An owner undoes this piece by hand to lift the drive unit out of a pool cleaner; in use it holds the unit in while letting it turn. Stations run along the tube from the seat, the top of a 4 mm ring with a 75.8 mm bore. Below that ring the body has a 71.7 mm bore in a wall out to 79 mm, which may be cut to suit, and a pipe flange leaves room down to −17. The unit's pipe is up to 63 mm across, has a shoulder at +27 that carries a washer 1.2 mm thick and 54 mm across, and continues as a 42.4 mm neck that turns in this piece; other parts start at +44. It must stand 8 N m and a 60 N pull and not shake loose in chlorine and sun. Yearly need: 60,000.

Hand force and quick release suggest a coarse thread: 74.8 mm across with 4 mm pitch, free after three turns. It overlaps the body's bore by about 1.5 mm. The nut stops on the seat, so tightening never squeezes the turning pipe. Its inner lip lies at +29, which leaves 0.8 mm of float above the washer. The top bore is 42.9 mm and guides the neck with 0.25 mm of side play.

The dome is nearly 80 mm across and 32 mm high, with eight wide flutes for wet fingers. Above the thread, a groove takes a 72 by 2 mm O-ring, squeezed by about 0.4 mm in the seat ring's bore; its drag keeps the nut from shaking loose.

PP runs well on a wet pipe and resists chlorine; outdoors it needs a UV-stabilised grade. In the injection mould two splits form thread and groove, so nothing has to unscrew.

The model, in CadQuery:

```python
"""Release nut. Stations here are z along the tube, and the seat lies at z = 156: take off 156 for the brief's stations."""

import math
import cadquery as cq

BODY_TOP = 152
NUT_GRIP = 12
NUT_THREAD = (35.6, 37.4, 4, BODY_TOP - 14, 3, 15)  # root, crest, pitch, station of the groove's start, turns, flank angle
COVER_T = 4
NUT_SEAT, NUT_START, NUT_LIP, NUT_TOP, NUT_FLUTES = BODY_TOP + COVER_T, BODY_TOP - NUT_GRIP, 185, 188, 8
NUT_OUTSIDE = [(39.8, NUT_SEAT), (38.6, 167), (36, 176.5), (31.8, 184), (26.3, NUT_TOP)]
NUT_INSIDE = [(33.8, NUT_START), (33.5, 168), (30.6, 177.5), (27.4, 182.5), (27.3, NUT_LIP), (22, NUT_LIP), (21.5, NUT_LIP + 0.5), (21.45, NUT_TOP)]
NUT_FLUTE = [(39.9, 158.5), (37.7, 162.5), (35.8, 170), (33.8, 177), (31.9, 182), (30.3, 186.5)]  # radius of its floor, station
NUT_FLUTE_R = 18
NUT_RUN_OUT = BODY_TOP - 0.7  # the thread ends at the O-ring's land
NUT_SEAL = (72, 2, 36.3, NUT_SEAT - 2.2)  # an O-ring whose drag locks the nut: bore, cord, the groove's radius and station


def groove_half(thread, r):
    """Half the width of a male thread's groove at a radius."""
    root, crest, pitch, _, _, flank = thread
    return pitch / 4 + (r - (root + crest) / 2) * math.tan(math.radians(flank))


def seal_groove(bore, cord, floor, station):
    """An O-ring's groove, with flanks that open for the mould."""
    low, high = 0.55 * cord, 0.68 * cord
    return (
        cq.Workplane("XZ")
        .polyline([(floor, station - low), (floor + cord, station - high), (floor + cord, station + high), (floor, station + low)])
        .close()
        .revolve(360, (0, 0), (0, 1))
    )


root, crest, pitch, start, turns, _ = NUT_THREAD
nut = (
    cq.Workplane("XZ")
    .moveTo(*NUT_OUTSIDE[0])
    .spline(NUT_OUTSIDE[1:], includeCurrent=True)
    .polyline(
        [*NUT_INSIDE[::-1], (root - 0.1, NUT_START), (crest, NUT_START + 1.6), (crest, NUT_SEAT)],
        includeCurrent=True,
    )
    .close()
    .revolve(360, (0, 0), (0, 1))
)

out = crest + 0.6
turn = (
    cq.Workplane("XZ")
    .polyline([(r, way * groove_half(NUT_THREAD, r)) for r, way in ((root, -1), (out, -1), (out, 1), (root, 1))])
    .close()
    .sweep(cq.Wire.makeHelix(pitch, pitch, root), isFrenet=True)
)
full = (
    cq.Workplane("XY")
    .pushPoints([(0, 0, start + k * pitch) for k in range(turns)])
    .eachpoint(lambda loc: turn.val().moved(loc))
)
last = turn.translate((0, 0, start + turns * pitch)).intersect(
    cq.Workplane("XY", origin=(0, 0, NUT_START)).circle(crest + 1).extrude(NUT_RUN_OUT - NUT_START)
)
nut = nut.cut(full.add(last).add(seal_groove(*NUT_SEAL)))

flute = cq.Solid.makeLoft(
    [cq.Wire.makeCircle(NUT_FLUTE_R, cq.Vector(x + NUT_FLUTE_R, 0, s), cq.Vector(0, 0, 1)) for x, s in NUT_FLUTE]
)
flutes = (
    cq.Workplane("XY")
    .polarArray(0, 180 / NUT_FLUTES, 360, NUT_FLUTES)
    .eachpoint(lambda loc: flute.moved(loc))
)

result = nut.cut(flutes)
```
